A launcher's head tilts on this case, and its launch tube rolls inside it. Datum: tilt axis; s forward along the tube, t up, x sideways, mm.

- Pivots: 8 mm bushes on the tilt axis, x 29 to 35.5 at both sides, between plates at ±36.
- Tilt gear, 4 thick, outside the ear at +x; its 3 mm pegs at s 4.5, t ±8.5.
- Tube bearing: 65 x 7, s 12 to 19, tight.
- Lid: meets at s 29; 2.9 mm screws at (±22.8, 48), (±22.8, 108.5) and (48, -18).
- Stepper at t 79, face at s 9: pilot 22, M3 on 31 square. Its cover is screwed on at (0, 106) and (14, 52).
- Idler on a 4 mm pin at t 54.
- Position switch at (20.9, -34.3), seat s 14.
- Balance spring, 22 N, hooks in at x -29.6, s 3.5, t 20.
- Balls cross from a fixed elbow, slotted for guides 10 wide.
- Load: 3 N m at the pivots. 2,000 a year.

Bearing, motor and idler must keep their centres while the motor warms the case, so it is moulded in glass-filled polyester. The bearing's seat is bored afterwards to 64.92 mm for a press fit.

The outline is a 48 mm radius round the tube, with a 56 mm wide tower above for idler and motor. The wall is 2.5 mm. A rebate in the rim at s 29 takes the lid's lip, which lines up the idler pin's two ends.

Two ears, 4.2 mm thick, reach back from the rear face to the pivots. The one at +x stands further in, at x 27, which leaves room for the tilt gear on its outside. A small lug beside the other ear takes the spring's hook. At 3 N m over a spacing of about 62 mm each ear carries some 48 N.

Two prongs, 10 mm wide, reach back to s 3 and carry the ball over the gap. Between them the bore is flared, so it takes a ball at any tilt. Slides form the holes in the ears and the lug. The 5 mm drain through the side wall, at s 16, lies across their way and the mould's, so it is drilled afterwards.

CAD program (FreeCAD, mm):

```python
"""Roll case. The origin is on the tilt axis; x is sideways, y is the brief's t (up) and z its s (forward along the tube)."""

import math
import FreeCAD as App
import Part
from FreeCAD import Vector

WALL, THIN = 2.5, 2
DRAFT, FINE = 1, 0.6  # degrees: on walls; on bosses, ribs and bores
CLEAR_3 = 3.4
PILOT = 2.1
BOSS_D = 6
SEAT_PRESS = 0.08
SEAT_LEAD = 0.4
PEG_PLAY = 0.05
BORE = 42.5
RING_D = 65
RING_W = 7
CHEEK_Y = 36
PINION = 17
GEAR_W = 4
STEPPER_PITCH = 31
STEPPER_PILOT = 22
HALL_REACH = 19
HALL_PEG = (12, 2.5)
TILT_GEAR_Y = 31.2
BUSH_D = 8
BALANCE_Y = 29.6
BALANCE_LUG = (3.5, 20)
TONGUE_W = 10
TONGUE_TIP = 3
CASE_REAR = 9
CASE_SEAM = 29
CASE_R = 48
CASE_W = 56
CASE_TOP = 114
RING_TEETH, IDLER_SMALL, IDLER_LARGE, ROLL_BEARINGS, IDLER_Z, IDLER_PIN = 86, 22, 33, (12, 26), 14.5, (4, 20)
IDLER_Y = (RING_TEETH + IDLER_SMALL) / 2
ROLL_MOTOR_Y = IDLER_Y + (IDLER_LARGE + PINION) / 2
CAN_SCREWS = [(0, 106), (14, 52)]
CASE_LIP = (1.2, 1.5)
CASE_SCREWS = [(x, y) for x in (-22.8, 22.8) for y in (48, 108.5)]
CASE_LUG = (48, -18)
EAR_W, EAR_ROOT, EAR_PEGS = 4.2, 14, [(4.5, -8.5), (4.5, 8.5)]
EARS_X = (-TILT_GEAR_Y - GEAR_W, TILT_GEAR_Y - EAR_W)
ROLL_HALL_ANGLE = 315
ROLL_MAGNET_R = 39
ROLL_WIRE_AT = (-6, -40)
CASE_DRAIN = (228, 16, 5)  # angle, place and size of the hole in the case's side


def outline(*corners):
    """A polygon; a corner (x, y, radius) is rounded."""
    points = [Vector(c[0], c[1], 0) for c in corners]
    count = len(points)
    paths = []
    for i, corner in enumerate(corners):
        p = points[i]
        if len(corner) < 3:
            paths.append([p])
            continue
        radius = corner[2]
        u = (points[i - 1] - p).normalize()
        v = (points[(i + 1) % count] - p).normalize()
        half = u.getAngle(v) / 2
        reach = radius / math.tan(half)
        middle = p + (u + v).normalize() * (radius / math.sin(half) - radius)
        paths.append([p + u * reach, middle, p + v * reach])
    edges = []
    for i, path in enumerate(paths):
        if len(path) == 3:
            edges.append(Part.Arc(*path).toShape())
        edges.append(Part.LineSegment(path[-1], paths[(i + 1) % count][0]).toShape())
    return Part.Face(Part.Wire(edges))


def oblong(x0, x1, y0, y1, by=0):
    """A rectangular wire, moved in by that much."""
    x0, x1, y0, y1 = x0 + by, x1 - by, y0 + by, y1 - by
    return Part.makePolygon([Vector(x0, y0, 0), Vector(x1, y0, 0), Vector(x1, y1, 0), Vector(x0, y1, 0), Vector(x0, y0, 0)])


def grid(centre, pitch_x, pitch_y):
    return [(centre[0] + a * pitch_x / 2, centre[1] + b * pitch_y / 2) for a in (-1, 1) for b in (-1, 1)]


def point_in(frame, x, y):
    point = frame.multVec(Vector(x, y, 0))
    return point.x, point.y


def lean(height, draft=DRAFT):
    """How far a drafted wall leans over that height."""
    return height * math.tan(math.radians(draft))


def rise(profile, z0, z1, draft=DRAFT):
    """Lofts a profile from z0 to z1; it narrows toward z1 by the draft. profile(by) gives its wire, moved in by that much."""
    start = profile(0).translated(Vector(0, 0, z0))
    end = profile(lean(abs(z1 - z0), draft)).translated(Vector(0, 0, z1))
    return Part.makeLoft([start, end], True, True)


def posts(places, d, tip, root, draft=FINE):
    """Drafted bosses or cored holes, d across at the tip and wider toward the root."""
    length = abs(root - tip)
    way = Vector(0, 0, 1 if root > tip else -1)
    return [Part.makeCone(d / 2, d / 2 + lean(length, draft), length, Vector(x, y, tip), way) for x, y in places]


def rounds(places, d, z0, z1):
    return [Part.makeCylinder(d / 2, abs(z1 - z0), Vector(x, y, min(z0, z1))) for x, y in places]


def cross_holes(places, d, x0, x1):
    """Cylinders along x at places (y, z)."""
    return [Part.makeCylinder(d / 2, x1 - x0, Vector(x0, y, z), Vector(1, 0, 0)) for y, z in places]


def bearing_seat(at, d, floor, mouth):
    """A straight bore with a lead-in at its mouth."""
    bore = rounds([at], d - SEAT_PRESS, floor, mouth)
    return bore + posts([at], d - SEAT_PRESS, mouth - math.copysign(SEAT_LEAD, mouth - floor), mouth, 45)


def web(lug, root, width=11):
    """A round-ended arm from root to lug."""
    a, b = Vector(root[0], root[1], 0), Vector(lug[0], lug[1], 0)
    along = (b - a).normalize() * (width / 2)
    side = Vector(-along.y, along.x, 0)
    return Part.Wire([
        Part.LineSegment(a - side, b - side).toShape(),
        Part.Arc(b - side, b + along, b + side).toShape(),
        Part.LineSegment(b + side, a + side).toShape(),
        Part.Arc(a + side, a - along, a - side).toShape(),
    ])


def turned(*corners):
    """Revolves a section of (radius, z) about z."""
    section = outline(*corners)
    section.rotate(Vector(0, 0, 0), Vector(1, 0, 0), 90)
    return section.revolve(Vector(0, 0, 0), Vector(0, 0, 1), 360)


ROLL_MOTOR_SCREWS = grid((0, ROLL_MOTOR_Y), STEPPER_PITCH, STEPPER_PITCH)
CASE_FLOOR = CASE_REAR + WALL
ROLL_HALL_SEAT = (
    App.Placement(Vector(0, 0, 0), App.Rotation(Vector(0, 0, 1), ROLL_HALL_ANGLE))
    * App.Placement(Vector(ROLL_MAGNET_R, -HALL_REACH / 2, IDLER_Z - 0.5), App.Rotation(Vector(0, 0, 1), 90))
)
ROLL_HALL, ROLL_HALL_PEG = point_in(ROLL_HALL_SEAT, 0, 0), point_in(ROLL_HALL_SEAT, HALL_PEG[0], 0)


def case_outline(by=0):
    """A circle and a rounded oblong with small fillets between them, moved in by that much."""
    r, w, top = CASE_R - by, CASE_W / 2 - by, CASE_TOP - by
    # fillets where the oblong leaves the circle
    neck = 1 + by
    nx = CASE_W / 2 + 1
    ny = math.sqrt((CASE_R + 1) ** 2 - nx ** 2)
    half = math.atan2(ny, nx) / 2
    mx, my = nx - neck * math.cos(half), ny - neck * math.sin(half)
    jx, jy = nx * r / (CASE_R + 1), ny * r / (CASE_R + 1)
    # top corners
    cx, cy = CASE_W / 2 - 4, CASE_TOP - 4
    c = (4 - by) * math.sqrt(0.5)
    edges = [
        Part.Arc(Vector(-jx, jy, 0), Vector(0, -r, 0), Vector(jx, jy, 0)),
        Part.Arc(Vector(jx, jy, 0), Vector(mx, my, 0), Vector(w, ny, 0)),
        Part.LineSegment(Vector(w, ny, 0), Vector(w, cy, 0)),
        Part.Arc(Vector(w, cy, 0), Vector(cx + c, cy + c, 0), Vector(cx, top, 0)),
        Part.LineSegment(Vector(cx, top, 0), Vector(-cx, top, 0)),
        Part.Arc(Vector(-cx, top, 0), Vector(-cx - c, cy + c, 0), Vector(-w, cy, 0)),
        Part.LineSegment(Vector(-w, cy, 0), Vector(-w, ny, 0)),
        Part.Arc(Vector(-w, ny, 0), Vector(-mx, my, 0), Vector(-jx, jy, 0)),
    ]
    return Part.Wire([e.toShape() for e in edges])


def case_lug(by=0):
    return web(CASE_LUG, [0.92 * v for v in CASE_LUG], BOSS_D + 1.2 - 2 * by)


def case_lip(play, z0, z1):
    """The inner half of the wall between the screws: the lid's lip, or with play the case's rebate."""
    outer, inner = [
        Part.Face(case_outline(by)).translated(Vector(0, 0, z0)).extrude(Vector(0, 0, z1 - z0))
        for by in (WALL - CASE_LIP[0] - play, WALL + 2 * play)
    ]
    return outer.cut(inner).cut(rounds(CASE_SCREWS, 2 * (7 - 4 * play), z0, z1))


def case_half_room(floor, bearing_face, pin_face):
    """The room in the roll case or its lid, round the bearing's seat and the bosses."""
    way = math.copysign(1, CASE_SEAM - floor)
    room = rise(lambda by: case_outline(WALL + by), CASE_SEAM, floor)
    room = room.cut(posts([(0, 0)], RING_D + 2 * THIN + 0.6, bearing_face + way * RING_W, floor))
    room = room.fuse(
        bearing_seat((0, 0), RING_D, bearing_face, bearing_face + way * RING_W)
        + rounds([(0, 0)], RING_D - 4, floor, bearing_face)
    )
    return room.cut(
        posts([(0, IDLER_Y)], 8, pin_face, floor)
        + posts(CASE_SCREWS, BOSS_D + 0.6, CASE_SEAM, floor)
    )


def roll_case_room():
    room = case_half_room(CASE_FLOOR, ROLL_BEARINGS[0], IDLER_Z - 0.3)
    room = room.fuse(case_lip(PEG_PLAY, CASE_SEAM - CASE_LIP[1] - 0.2, CASE_SEAM))
    room = room.cut(posts([ROLL_HALL, ROLL_HALL_PEG], BOSS_D - 0.4, IDLER_Z - 0.5, CASE_FLOOR))
    room = room.fuse(
        rounds([ROLL_HALL_PEG], HALL_PEG[1], CASE_FLOOR, IDLER_Z)
        + rounds([(0, IDLER_Y)], IDLER_PIN[0] + 0.05, CASE_FLOOR - 0.2, IDLER_Z)
        + posts(CASE_SCREWS, PILOT, CASE_FLOOR, CASE_SEAM)
        + posts([CASE_LUG], PILOT, CASE_SEAM - 13, CASE_SEAM)
    )
    return room.removeSplitter()


def ear(x):
    lug = rise(lambda by: oblong(x, x + EAR_W, -20, 20, by), CASE_REAR, -12, FINE)
    side = outline((EAR_ROOT, CASE_REAR), (-EAR_ROOT, CASE_REAR), (-6.5, -CASE_REAR, 7), (6.5, -CASE_REAR, 7))
    side.Placement = App.Placement(Vector(x - 1, 0, 0), App.Rotation(Vector(1, 1, 1), 120))  # into the YZ plane
    return lug.common(side.extrude(Vector(EAR_W + 2, 0, 0)))


def tongues():
    """Two prongs that carry the ball over the gap at the tilt axis."""
    r = BORE / 2 + 0.2
    prongs = turned((r, CASE_FLOOR), (r + 1.25, TONGUE_TIP, 0.6), (r + 3, TONGUE_TIP, 0.6), (r + 4, CASE_REAR), (r + 4, CASE_FLOOR))
    return prongs.common(rise(lambda by: oblong(-TONGUE_W / 2, TONGUE_W / 2, -30, 30, by), CASE_FLOOR, 0))


lug_s, lug_t = BALANCE_LUG
case = rise(case_outline, CASE_SEAM, CASE_REAR)
case = case.makeFillet(0.8, [e for e in case.Edges if abs(e.CenterOfMass.z - CASE_REAR) < 1e-3])
case = case.fuse(rise(case_lug, CASE_SEAM, CASE_SEAM - 15, FINE))
case = case.fuse(posts([ROLL_HALL], BOSS_D, CASE_REAR - 2.5, CASE_REAR))
for x in EARS_X:
    case = case.fuse(ear(x))
balance_lug = rise(
    lambda by: oblong(-BALANCE_Y - 1.6, -BALANCE_Y + 1.6, lug_t - 4, lug_t + 4, by), CASE_REAR, lug_s - 3.6, FINE
)  # lug for the balance spring
case = case.fuse(balance_lug).removeSplitter()
case = case.cut(roll_case_room())
case = case.cut(Part.makeCone(BORE / 2 + 2.5, BORE / 2 + 0.2, WALL, Vector(0, 0, CASE_REAR)))  # flared, to take the ball at any tilt
case = case.fuse(tongues())
case = case.cut(
    rounds([(0, ROLL_MOTOR_Y)], STEPPER_PILOT + 0.2, CASE_REAR, CASE_FLOOR)
    + rounds(ROLL_MOTOR_SCREWS + CAN_SCREWS, CLEAR_3, CASE_REAR, CASE_FLOOR)
    + rounds([ROLL_WIRE_AT], 5, CASE_REAR, CASE_FLOOR)
)
drain_way = Vector(math.cos(math.radians(CASE_DRAIN[0])), math.sin(math.radians(CASE_DRAIN[0])), 0)
drain_start = CASE_R - WALL - 0.6
case = case.cut(Part.makeCylinder(CASE_DRAIN[2] / 2, CASE_R + 1 - drain_start, drain_way * drain_start + Vector(0, 0, CASE_DRAIN[1]), drain_way))
case = case.cut(posts([ROLL_HALL], PILOT + 0.1, IDLER_Z - 0.5, CASE_REAR - 2.5))
case = case.cut(
    cross_holes([(0, 0)], BUSH_D + 0.2, -CHEEK_Y, CHEEK_Y)
    + cross_holes([(t, s) for s, t in EAR_PEGS], 3, EARS_X[1], CHEEK_Y)
    + cross_holes([(lug_t, lug_s)], 2.5, -BALANCE_Y - 2, -BALANCE_Y + 2)
)

result = case.removeSplitter()
Part.show(result)
```
